- Hangs a gripper, fingers down, from a robot's tool face whose axis lies level.
- Datum: centre of the tool face, with y toward the robot and z up.
- Tool face: 63 mm across, four M6 threads on a 50 mm circle at 45°, a recess 31.5 mm wide and 6.2 mm deep, and a 6 mm pin hole at z = 25.
- Gripper: flat top, 94 mm (x) by 74 mm (y), open inside its 3 mm walls, with a circuit board below; this part is its lid. From its centre, four M4 threads at (±41.2, ±30.5) and two 3 mm pins, 2.3 mm proud, at (41.2, 24) and (-41.2, -24). Its fingertips lie 164 mm below the top.
- Keep the gripper close to the robot: its lever loads the wrist.
- Load: 5 kg with the workpiece, and a 40 N push at the fingertips.
- 4,000 a year, among splashes. The robot is a collaborative one, with people in its reach.

The section is a T lying on its side, the same across the whole width. So the part starts as a 96 mm length of extruded 6061-T6. Its flange is milled to a 63 mm disc, 10 mm thick, with a 3 mm spigot for the recess, and the piece is anodised.

The shelf is 10 mm thick and its top lies level with the tool axis. Two M6 screws then pass above it and two below; the lower counterbores clear it by 2.4 mm. Their heads sink fully into the disc. The gripper's centre can thus come to 48 mm from the tool face, with 1 mm between its back and the disc.

At the shelf's root, weight and push give 49 × 0.038 + 40 × 0.169 = 8.6 N m. Over a section of 60 × 10 mm that is 9 MPa.

The gripper's screws go down through the shelf, and two reamed holes fit over its pins. All these holes lie over the solid corners of the gripper, so the shelf closes its hollow. Bare metal on metal does not keep splashes out, so a thin bead of neutral-curing silicone sealant must go round the edge of the hollow, inside the screws and pins, before the screws are tightened. Outside them it would let in what runs down the screw holes, and a sealant that cures with acetic acid would corrode the circuit board. The model does not have this bead yet.

Square corners on the shelf would stand 4 mm out past the gripper's, which are bevelled by 4 mm, and with sharp edges they can cut a person whom the arm touches. So the corners are rounded to 5 mm, the shelf's outer edges to 1 mm and the disc's rim to 0.5 mm. The shelf still covers the gripper: its flat underside is 94 mm wide. At the back it runs 2 mm into the disc, so the rounding of its edges does not thin the root.

CAD program (CadQuery, mm):

```python
"""Bracket. Its disc mates with the ISO 9409-1-50-4-M6 tool face."""

import cadquery as cq

EDGE = 0.3
SLIP = 0.025
CLEARANCE = {4: 4.5, 6: 6.6}
KEY_PIN = 3
TOOL_FACE = dict(spigot=31.5, recess=15.75, circle=25, pin=6)  # ISO 9409-1-50-4-M6
BRACKET = dict(disc=10, spigot=3, shelf=10, width=96, reach=86, head_seat=3.8, corner=5, edge=1, rim=0.5)  # the last three are radii, for people's safety
GRIPPER = dict(middle=-48, screws=(41.2, 30.5), pins=(41.2, 24))


def reamed(d, depth):
    """The solid that a blind reamed hole takes away, going up from the origin."""
    drill = round(d - (0.2 if d > 5 else 0.1), 1)
    deep = depth + 0.8
    return (
        cq.Workplane("XZ")
        .polyline([(0, -1), (d / 2, -1), (d / 2, depth), (drill / 2, depth), (drill / 2, deep), (0, deep + 0.3 * drill)])
        .close()
        .revolve(360, (0, 0, 0), (0, 1, 0))
    )


GRIPPER_PINS = [(side * GRIPPER["pins"][0], side * GRIPPER["pins"][1]) for side in (1, -1)]

b, spigot = BRACKET, TOOL_FACE["recess"] - SLIP

# it runs into the disc, so that its rounded back edges leave the root whole
shelf = (
    cq.Workplane("XY", origin=(0, -b["reach"], -b["shelf"]))
    .box(b["width"], b["reach"] - b["disc"] + 2 * b["edge"], b["shelf"], centered=(True, False, False))
    .edges("|Z")
    .fillet(b["corner"])
    .faces("<Z or >Z")
    .edges()
    .fillet(b["edge"])
)

boss = (
    cq.Workplane("XZ", origin=(0, b["spigot"], 0))
    .circle(spigot)
    .extrude(b["spigot"])
    .faces(">Y")
    .edges()
    .chamfer(EDGE)
)

bracket = (
    cq.Workplane("XZ")
    .circle(TOOL_FACE["spigot"])
    .extrude(b["disc"])
    .edges("%CIRCLE")
    .fillet(b["rim"])
    .union(boss)
    .union(shelf)
)

# screws to the tool face, then screws to the gripper
bracket = (
    bracket
    .copyWorkplane(cq.Workplane("XZ", origin=(0, -b["disc"], 0)))
    .polarArray(TOOL_FACE["circle"], 45, 360, 4)
    .cboreHole(CLEARANCE[6], 10.5, b["disc"] - b["head_seat"])
    .copyWorkplane(cq.Workplane("XY", origin=(0, GRIPPER["middle"], 0)))
    .rarray(2 * GRIPPER["screws"][0], 2 * GRIPPER["screws"][1], 2, 2)
    .cboreHole(CLEARANCE[4], 7.5, 4.5)
)

# pin holes
bracket = bracket.cut(
    reamed(TOOL_FACE["pin"] - 0.02, 5)
    .rotate((0, 0, 0), (1, 0, 0), 90)
    .translate((0, 0, TOOL_FACE["circle"]))
)
for x, y in GRIPPER_PINS:
    bracket = bracket.cut(reamed(KEY_PIN + 0.03, KEY_PIN).translate((x, GRIPPER["middle"] + y, -b["shelf"])))

result = bracket
```
